- Job: bottom shell of a two-stage robot drive, round a ring motor in room air. Datum: its underside and axis.
- At 45 it meets the next housing, which has a 169.96 spigot 4 long and is clocked by a 4 mm dowel at 135°.
- Eight M6 × 90 bolts enter from below, 12.5° either side of 0/90/180/270°, into threads that begin at 90. Heads are 10 across, 6 high, and may not stand out.
- A bottom cap, 167 across and 5 thick, closes it flush, with eight M3 on a 154 circle. Air presses the cap up with 1 kN.
- The stator frame sits at 10 on four M5 at 0/90/180/270°; coils 144 across reach down to 7; lead block 77 wide at −45°. All bolts and the dowel lie at radius 90.5.
- Motor reaction 12 N m. An M4 earth strap needs a place outside.
- 300 a year.

One inward lip does two jobs. Between heights 5 and 10 it carries the stator frame on top, and the cap seats against it from below, so air pushes the cap onto metal and the M3 screws have little to hold. Its 146 bore clears the coils.

I turn the shell from 6061 tube in two chuckings. The wall is 11 thick, 170 to 192, which leaves 2.2 beside the 6.6 bolt holes. The counterbores are 11 wide and reach radius 96, exactly the wall's outside, so the foot widens to 204 and keeps 6 mm outside them. They are 9 deep, which hides the heads and puts 9 mm of each bolt into its thread.

The windows, 25 and 83 wide, are open at the top for a plain three-axis cut. The earth thread is blind, 6 deep, in solid wall at 30°.

The model, in build123d:

```python
"""Lower housing."""

import math
from build123d import *

LEAD, BREAK = 0.5, 0.3  # lead-in chamfer, broken edge
PILOT = 0.1
DOWEL_FIT = 0.02  # a dowel is this tight in one piece and this free in the other
PITCH = {2: 0.4, 3: 0.5, 4: 0.7, 5: 0.8, 6: 1.0}
CLEAR = {2: 2.4, 3: 3.4, 4: 4.5, 5: 5.5, 6: 6.6}
RUN_OUT = 3  # pitches of core hole under a blind thread


def polar(radius, angles, centre=(0, 0)):
    return [(centre[0] + radius * math.cos(math.radians(a)), centre[1] + radius * math.sin(math.radians(a))) for a in angles]


def ring(radius, count, start=0, centre=(0, 0)):
    return polar(radius, [start + k * 360 / count for k in range(count)], centre)


TIER = 45
BAND_D, WALL_D, ROOM_D = 204, 192, 170
FLOOR, CONE_TOP = 10, 17
WINDOW_W, WINDOW_ANGLES = 25, (0, 90, 180, 270)
LEAD_WINDOW_W, LEAD_ANGLE = 83, -45
BOLT_R = 90.5
LUG_SPOTS = polar(BOLT_R, WINDOW_ANGLES)
EARTH_ANGLE, EARTH_Z, EARTH_TAP = 30, 30, (4, 6)
WELL_D, WELL_Z = 146, 5  # room for the lower end windings
TIE_SPOTS = polar(BOLT_R, [a + s for a in WINDOW_ANGLES for s in (-12.5, 12.5)])
TIE_SINK = (11, 9)
LOWER_PIN_SPOT = polar(BOLT_R, [135])
CLOCK_PIN = (4, 10)
CAP_D = 167
CAP_SPOTS = ring(77, 8, 22.5)


def outline(points):
    """A turned profile, given as (diameter, z) or (diameter, z, chamfer), as (radius, z) with the chamfers cut."""
    corners, out = [Vector(p[0] / 2, p[1]) for p in points], []
    for k, (p, corner) in enumerate(zip(points, corners)):
        sides = (corners[k - 1], corners[(k + 1) % len(corners)])
        out += [corner + (side - corner).normalized() * p[2] for side in sides] if len(p) > 2 else [corner]
    return [(v.X, v.Y) for v in out]


def section(points):
    return Face(Wire.make_polygon([(r, 0, z) for r, z in outline(points)]))


def downward(z, spots=((0, 0),)):
    return Locations(*[(x, y, z) for x, y in spots])


def upward(z, spots=((0, 0),)):
    return Locations(*[Location((x, y, z), (180, 0, 0)) for x, y in spots])


def point_depth(d):
    return d / 2 / math.tan(math.radians(59))


class RoundCut(BasePartObject):
    """A hole along -z, by the (diameter, z) of its wall."""

    def __init__(self, wall):
        ends = [(0, wall[-1][1])] * (wall[-1][0] > 0) + [(0, wall[0][1])]
        super().__init__(Solid.revolve(section(wall + ends), 360, Axis.Z), mode=Mode.SUBTRACT)


class Bore(RoundCut):
    def __init__(self, d, depth, lead=0.0):
        super().__init__(([(d + 2 * lead, 0), (d, -lead)] if lead else [(d, 0)]) + [(d, -depth)])


class TappedHole(RoundCut):
    def __init__(self, d, depth):
        core, drilled = d - PITCH[d], depth + RUN_OUT * PITCH[d]
        super().__init__([(d, 0), (d, -depth), (core, -depth), (core, -drilled), (0, -drilled - point_depth(core))])


def dowel_depth(pin, seated=None):
    """A reamed hole takes half of its pin, unless told otherwise."""
    return seated or pin[1] / 2 + 0.5


def dowel_bore(pin, seated=None):
    return round(pin[0] + (-DOWEL_FIT if seated else DOWEL_FIT), 2)


class DowelHole(RoundCut):
    def __init__(self, pin, seated=None):
        d, core, depth = dowel_bore(pin, seated), pin[0] - 0.2, dowel_depth(pin, seated)
        super().__init__([(d, 0), (d, -depth), (core, -depth), (core, -depth - 1), (0, -depth - 1 - point_depth(core))])


def slot(width, angle):
    """The sketch of a cut from the axis outward, through a tier's wall."""
    return Rot(0, 0, angle) * Pos(BAND_D / 2, 0) * Face.make_rect(BAND_D, width)


WINDOWS = [(WINDOW_W, a) for a in WINDOW_ANGLES] + [(LEAD_WINDOW_W, LEAD_ANGLE)]
TIER_WALL = [(BAND_D, 0, LEAD), (BAND_D, FLOOR), (WALL_D, CONE_TOP), (WALL_D, TIER, BREAK), (ROOM_D, TIER, LEAD),
             (ROOM_D, FLOOR), (WELL_D, FLOOR, LEAD), (WELL_D, WELL_Z)]
LOWER_HOUSING = TIER_WALL + [(CAP_D + 2 * PILOT, WELL_Z), (CAP_D + 2 * PILOT, 0, LEAD)]

with BuildPart() as housing:
    revolve(section(LOWER_HOUSING), Axis.Z)
    for width, angle in WINDOWS:
        extrude(Pos(0, 0, FLOOR) * slot(width, angle), TIER, mode=Mode.SUBTRACT)
    with downward(FLOOR, LUG_SPOTS):
        Bore(5, FLOOR)
    with upward(0, TIE_SPOTS):
        Bore(*TIE_SINK)
        Bore(CLEAR[6], TIER)
    with downward(FLOOR, CAP_SPOTS):
        Bore(3, FLOOR - WELL_Z)
    with downward(TIER, LOWER_PIN_SPOT):
        DowelHole(CLOCK_PIN, CLOCK_PIN[1] / 2)
    with Locations(Rot(0, 0, EARTH_ANGLE) * Location((WALL_D / 2, 0, EARTH_Z), (0, 90, 0))):
        TappedHole(*EARTH_TAP)  # for the chamber's earth strap

result = housing.part
```
